Job: give a robot's end shelf two strong M12 threads. One takes a jack screw that presses the castors down, so that a dead robot can be pushed. The other takes a lifting eye to DIN 580, M12.

Take the jack screw's axis as datum, with x towards the robot's end:
- The lifting eye stands at x = 47, on the same line. Its collar is 30 mm across and its shank 20.5 mm long.
- The shelf is 4 mm steel sheet with 16 mm holes under both axes. It bends up into a wall whose face is at x = -76, with an inside radius of 6 mm.
- An 8 mm beam supports the shelf from below, between 13 and 21 mm inboard of the axes.
- Electronics begin 40 mm inboard.

The jack screw pushes up with 6.5 kN when the robot is laden. An eye carries 2.2 kN if only two of the four share the lift. We build 800 of these a year.

A 4 mm shelf holds too little thread for M12, so the threads go into a block of 20 mm S355, laser-cut and welded to the shelf. The two holes are tapped after welding.

Twenty millimetres is 1.7 times the thread diameter. The eye's 20.5 mm shank fits too, because the shelf is open below it.

The block runs from x = -69 to 65. At one end it stops 1 mm short of the shelf's bend; at the other the eye's 30 mm collar still lies wholly on it. It is 46 mm wide, 23 to each side of the axes. So it reaches over the beam below, which ends 21 mm inboard, and stays 17 mm from the electronics.

Under 6.5 kN the thread sees about 13 MPa of shear, so the weld and the sheet below it decide the strength, not the block.

The part in CadQuery (millimetres):

```python
"""Jack block.

x is measured from the robot's middle, so the jack screw's axis stands at x = 915; z = 0 is the shelf's top.
"""

import cadquery as cq

JACK_BLOCK_XS = (846, 980)
JACK_BLOCK_W = 46
JACK_BLOCK_T = 20
JACK_X = 915
EYE_X = 962  # threads for four eye bolts DIN 580 M12, by which the robot is lifted or towed with its lids off

JACK_HOLES = [(JACK_X, 0), (EYE_X, 0)]

jack = (
    cq.Workplane("XY")
    .moveTo(sum(JACK_BLOCK_XS) / 2, 0)
    .rect(JACK_BLOCK_XS[1] - JACK_BLOCK_XS[0], JACK_BLOCK_W)
    .extrude(JACK_BLOCK_T)
    .faces(">Z")
    .workplane(origin=(0, 0, JACK_BLOCK_T))
    .pushPoints(JACK_HOLES)
    .hole(12)
)

result = jack
```
